A child switches a small flying toy on by pressing its roof. The part wanted passes the finger's push to a switch below and must not fall out when the toy lands upside down.
- Datum: centre of the switch plunger's top, released; z up.
- Plunger: 3.5 mm across, 1.6 N, 0.25 mm of travel.
- Switch case: 6 mm square. Its top is 0.8 mm below the datum, with four rivet heads up to 0.6 mm below it.
- Roof: underside 1.1 mm and outside 2.2 mm above the datum, falling about 0.1 mm toward the nose. Its hole is 8.4 mm across.
- The part must never hold the switch down by itself, and must not turn, because it carries the power sign.
- Used outdoors; 200,000 a year.

A hole in the roof and a square switch case are all there is to guide this part, so it uses both. The 8 mm head stands flush in the 8.4 mm hole. Below it a 9.6 mm square flange, 1.05 mm thick, is too large to pass through. The flange stops 0.2 mm short of the roof at its lowest point, so the roof cannot press the switch.

A square skirt, 6.3 mm inside, drops 1 mm over the switch case with 0.15 mm of play on each side. It centres the button and stops it turning. A 2.6 mm stem in the middle bears on the plunger. The head is cored round that stem, which keeps the outer wall even and limits sink marks.

It is moulded in ABS in a two-plate tool. The power sign is sunk 0.2 mm into the top, so there is no printing step.

CAD program (CadQuery, mm):

```python
"""Power button."""

from math import cos, radians, sin, sqrt, tan
import cadquery as cq

WALL = 1.05
CROWN_Y, CROWN_Z, CROWN_R = 5, 35.2, 320  # the top is one arc from nose to tail
BUTTON_Y, BUTTON_D = 1.7, 8
BUTTON_FLANGE = 9.6
BUTTON_UNDER = 0.2
BUTTON_PLAY = 0.2
SWITCH_W, SKIRT_PLAY, SKIRT_T, SKIRT_L = 6, 0.15, WALL, 1.8  # the button's skirt sits over the switch's case
BOARD_Z = 27.9
BOARD_T = 0.8
BOARD_TOP = BOARD_Z + BOARD_T
SWITCH_H = 4.3


def polar(r, angle):
    return r * cos(radians(angle)), r * sin(radians(angle))


def sector(plane, r0, r1, a0, a1):
    middle = (a0 + a1) / 2
    return (
        plane.moveTo(*polar(r0, a0))
        .threePointArc(polar(r0, middle), polar(r0, a1))
        .lineTo(*polar(r1, a1))
        .threePointArc(polar(r1, middle), polar(r1, a0))
        .close()
    )


def turned(points):
    """A body of revolution about z through (r, z)."""
    return cq.Workplane("XZ").polyline(points).close().revolve(360, (0, 0), (0, 1))


def taper_pin(d, z0, z1, angle=0.6):
    """A post, or the core pin of a hole: d across at z0 and thinner toward z1."""
    return turned([(0, z0), (d / 2, z0), (d / 2 - abs(z1 - z0) * tan(radians(angle)), z1), (0, z1)])


def crown(y):
    return CROWN_Z - CROWN_R + sqrt(CROWN_R**2 - (y - CROWN_Y) ** 2)


top, under = crown(BUTTON_Y) - BOARD_TOP - SWITCH_H, crown(BUTTON_Y - BUTTON_FLANGE / 2) - WALL - BOARD_TOP - SWITCH_H - BUTTON_PLAY

flange = (
    cq.Workplane("XY", origin=(0, 0, -BUTTON_UNDER))
    .rect(BUTTON_FLANGE, BUTTON_FLANGE)
    .extrude(under + BUTTON_UNDER)
    .edges("|Z")
    .fillet(1.5)
)

inside = SWITCH_W + 2 * SKIRT_PLAY
skirt = (
    cq.Workplane("XY", origin=(0, 0, -SKIRT_L))
    .rect(inside + 2 * SKIRT_T, inside + 2 * SKIRT_T)
    .extrude(SKIRT_L - BUTTON_UNDER)
    .edges("|Z")
    .fillet(SKIRT_T)
    .faces("<Z")
    .workplane(origin=(0, 0, -SKIRT_L))
    .rect(inside, inside)
    .cutThruAll()
    .faces("<Z")
    .wires(cq.selectors.LengthNthSelector(0))
    .edges()
    .chamfer(0.3)
)

recess = cq.Workplane("XY").circle(BUTTON_D / 2 - WALL).extrude(-1)
stem = taper_pin(BUTTON_D, under, top, 2).faces(">Z").edges().chamfer(0.3)

# cored round the stem
core = cq.Workplane("XY").circle(BUTTON_D / 2 - WALL).circle(1.3).extrude(top - WALL - 0.2)

# the moulded power sign
sign = (
    sector(cq.Workplane("XY", origin=(0, 0, top)), 1.75, 2.35, 120, 420)
    .moveTo(0, 1.4)
    .rect(0.6, 2.6)
    .extrude(-0.2)
)

result = flange.union(skirt).cut(recess).union(stem).cut(core).cut(sign)
```
